- Hangs a turret press tool on its lifter springs and carries the post that the ram drives.
- Datum: centre of the underside, z up.
- Below: a flat-topped guide, 109.97 mm across, with a central recess 22 mm across and 18 deep, and M8 threads at x ±25, y ±34, for M8 × 20 cap screws reaching z = −14.5.
- Springs push up on a ring from 112 to 130 mm diameter. Room: 150 mm diameter.
- Above: the post's foot, 47.9 mm across with 0.5 mm chamfers, stands at z = 11. An M10 × 25 screw from below reaches z = 22. A 5 m6 × 14 pin at x = 19 stops rotation, its top at z = 16.
- Four screws with 13 mm heads, at x ±36, y −3 and 15, must pass through after assembly.
- Load: 157 kN through the post, 294 kN by mishap.
- 300 a year, in oily workshops.

The load passes straight from foot to guide, so the steel mainly sees pressure. Straight below the foot, around the guide's recess, about 1,300 mm² carries it, which gives 121 MPa at 157 kN and 226 MPa at 294 kN. Toughened C45, yielding near 340 MPa in bar this thick, is enough. It is turned to size from a slice of bar, drilled and blackened, with no later heat treatment.

A diameter of 135 mm with 1.5 mm chamfers leaves the underside flat out to 132 mm, covering the spring ring. The thickness is 14 mm, with a 48 mm seat sunk 3 mm to centre the post. A 21.8 mm spigot below centres the plate in the guide and puts the M10 head at z = −3, where a 25 mm screw reaches z = 22.

Counterbores 8.5 mm deep hide the M8 heads and leave 5.5 mm beneath them. Four plain 14 mm holes pass the 13 mm heads. The pin's hole goes right through and is sized for a press fit.

The model, in build123d:

```python
"""Flange."""

from build123d import *

CLEARANCE = {5: 5.5, 8: 9, 10: 11}
COUNTERBORE = {5: 9, 8: 14}
RECESS_D = 22
EDGE = 0.5
LOUVER_W = 12
INSERT_SCREW = 8
INSERT_SCREWS = [Pos(Y=LOUVER_W / 2) * at for at in GridLocations(72, 18, 2, 2)]  # x ±36, y -3 and 15
PIN_HOLE_UNDERSIZE = 0.01
FLANGE_D, FLANGE_H, FLANGE_CHAMFER = 135, 14, 1.5  # rests on the turret's lifter springs
SPIGOT_D, SPIGOT_H = RECESS_D - 0.2, 3
SEAT_D, SEAT_DEPTH = 48, 3  # takes the post
FLANGE_SCREW = 8
FLANGE_SCREW_SINK = 8.5
FLANGE_SCREWS = GridLocations(50, 68, 2, 2).local_locations
POST_SCREW = 10
PIN_D = 5
PIN_X = 19
STANDING = (Align.CENTER, Align.CENTER, Align.MIN)
HANGING = (Align.CENTER, Align.CENTER, Align.MAX)


def rims(part):
    """The round edges of a part, from the lowest up."""
    return part.edges().filter_by(GeomType.CIRCLE).sort_by(Axis.Z)


with BuildPart() as flange:
    Cylinder(FLANGE_D / 2, FLANGE_H, align=STANDING)
    chamfer(rims(flange), FLANGE_CHAMFER)
    Cylinder(SPIGOT_D / 2, SPIGOT_H, align=HANGING)
    chamfer(rims(flange)[0], EDGE)
    Hole(CLEARANCE[POST_SCREW] / 2)
    with Locations((PIN_X, 0)):
        Hole((PIN_D - PIN_HOLE_UNDERSIZE) / 2)
    with Locations(INSERT_SCREWS):  # the insert is changed with the flange on
        Hole(COUNTERBORE[INSERT_SCREW] / 2)
    with Locations((0, 0, FLANGE_H)):
        Hole(SEAT_D / 2, SEAT_DEPTH)
        chamfer(flange.edges(Select.LAST).sort_by(Axis.Z)[-1], EDGE)
        with Locations(FLANGE_SCREWS):
            CounterBoreHole(CLEARANCE[FLANGE_SCREW] / 2, COUNTERBORE[FLANGE_SCREW] / 2, FLANGE_SCREW_SINK)

result = flange.part
```
